- The deck that joins a robot's mast to its wheeled base and carries a laser scanner.
- Datum: the body's vertical axis; x left, y back, in mm.
- Supports below, M6: (±101, −68), (±88, 100). Wheel guides, M6: (±129, −68), (±129, 18). Wheel springs, M6: (±129, −25), each pushing up with as much as 94 N.
- Mast posts above, M8: (±50, −32), (±50, 68). They bring up to 80 N m of fore-and-aft moment.
- Round (0, −88): scanner above, M3 on 80 × 30; computer below, M4 on 112 × 50.
- Screen wall, M4: (±108, 0), (0, −34). Scanner surround, M3 standoffs: (±150, −10), (±72, −118).
- Leads: a 28 × 44 bundle at (0, 18); plugs needing 25 at (80, −92) and 36 at (0, 108).
- The shell's inside is at radius 175, and 161 ahead.
- Yearly: 200.

Nearly everything here is a hole in one plane, so a laser-cut plate does the work without a bend or a weld.

The mast's moment sets the thickness. Over posts 100 mm apart it puts 400 N on each, and from a front post the nearest support is 62 mm away: 25 N m. If 80 mm of plate width shares it, 4 mm steel sees about 116 MPa. At 3 mm it would be about 207 MPa, too near the yield of 235.

Four millimetres also holds threads, so the scanner, computer and screen wall screw straight into tapped M3 and M4 holes. Only the surround's standoffs are clinched in.

The guides and supports have 6.6 mm holes for M6. That play lets the guides line up before they are tightened. The outline is 165 mm in radius with its front flattened to 152 mm, inside the shell all round. The plate is powder coated.

CAD program (build123d, mm):

```python
"""Lidar deck."""

import math
from functools import cache
from build123d import *

FRONT_FULL, FRONT_SWEEP = 0.92, 1.2  # the flattened front: its distance and its radius, in parts of the round's radius
NECK_Y = 18
TRACK = 354
AXLE_Y = -25
AXLE_END = -64
FLAT_END = -32
CARRIER_W = FLAT_END - AXLE_END
CARRIER_X = TRACK / 2 + AXLE_END + CARRIER_W / 2
GUIDE_PITCH = 86
DECK_T = 4
DECK_R = 165
FOOT_PITCH = 100
MAST_Y = NECK_Y
TRUNK_WAY = (28, 44)
REAR_WAY = (0, 108)
LIDAR_WAY = (80, -92)
NAVIGATOR_Y = -88
NAVIGATOR_PITCH = (112, 50)
LIDAR_Y = -88
LIDAR_PITCH = (80, 30)
CLEAR = {2.5: 2.9, 3: 3.4, 4: 4.5, 5: 5.5, 6: 6.6, 8: 9}  # ISO 273 medium
CLINCH_HOLE = {3: 4.2, 4: 5.4}
SIDES = (1, -1)  # the robot's left is +x


def grid(pitch, x=0, y=0):
    """Four corners of a rectangle."""
    return [(x + i * pitch[0] / 2, y + j * pitch[1] / 2) for i in SIDES for j in SIDES]


CARRIERS, BUSHES = [(s * CARRIER_X, AXLE_Y) for s in SIDES], [(0, s * GUIDE_PITCH / 2) for s in SIDES]
GUIDES = [(x, y + v) for x, y in CARRIERS for _, v in BUSHES]
DECK_POSTS = [(s * x, y) for s in SIDES for x, y in ((101, -68), (88, 100))]
SLOT_POSTS = grid((FOOT_PITCH, FOOT_PITCH), 0, MAST_Y)
REAR_WAY_D = 36
LIDAR_WAY_D = 25
FLOOR_SCREWS = [(s * x, y) for s in SIDES for x, y in ((150, -10), (72, -118))]
SCREEN_SCREWS = [(-108, 0), (0, -34), (108, 0)]


def pierce(places, d):
    """Round holes in the sketch that is being drawn."""
    with Locations(*places):
        Circle(d / 2, mode=Mode.SUBTRACT)


def plan(r, inset=0):
    """The robot's plan: a round with a flattened front, blended into it."""
    front, blend = (FRONT_SWEEP - FRONT_FULL) * r, r / 2
    near, far = r - blend, FRONT_SWEEP * r - blend
    y = (near ** 2 - far ** 2 + front ** 2) / (2 * front)
    centre, behind = Vector(math.sqrt(near ** 2 - y ** 2), y), Vector(0, front)
    side, edge = centre.normalized() * (r - inset), behind + (centre - behind).normalized() * (FRONT_SWEEP * r - inset)
    across = lambda p: Vector(-p.X, p.Y)
    with BuildSketch() as outline:
        with BuildLine():
            ThreePointArc(side, (0, r - inset), across(side))
            RadiusArc(across(side), across(edge), inset - blend)
            ThreePointArc(across(edge), (0, inset - FRONT_FULL * r), edge)
            RadiusArc(edge, side, inset - blend)
        make_face()
    return outline.sketch


def plate(outline, t, *holes):
    """A flat piece with round holes: (places, diameter)."""
    with BuildPart() as piece:
        with BuildSketch():
            add(outline)
            for places, d in holes:
                pierce(places, d)
        extrude(amount=t)
    return piece.part


DECK_TAPPED = {4: SCREEN_SCREWS + grid(NAVIGATOR_PITCH, 0, NAVIGATOR_Y), 3: grid(LIDAR_PITCH, 0, LIDAR_Y)}


def threads(tapped):
    return [(places, d) for d, places in tapped.items()]


def deck_outline(r):
    with BuildSketch() as outline:
        add(plan(r))
        with Locations((0, MAST_Y)):
            RectangleRounded(*TRUNK_WAY, 8, mode=Mode.SUBTRACT)
    return outline.sketch


@cache
def make_lidar_deck():
    return plate(deck_outline(DECK_R), DECK_T, *threads(DECK_TAPPED), (DECK_POSTS + GUIDES + CARRIERS, CLEAR[6]), (SLOT_POSTS, CLEAR[8]), (FLOOR_SCREWS, CLINCH_HOLE[3]), ([LIDAR_WAY], LIDAR_WAY_D), ([REAR_WAY], REAR_WAY_D))


result = make_lidar_deck()
```
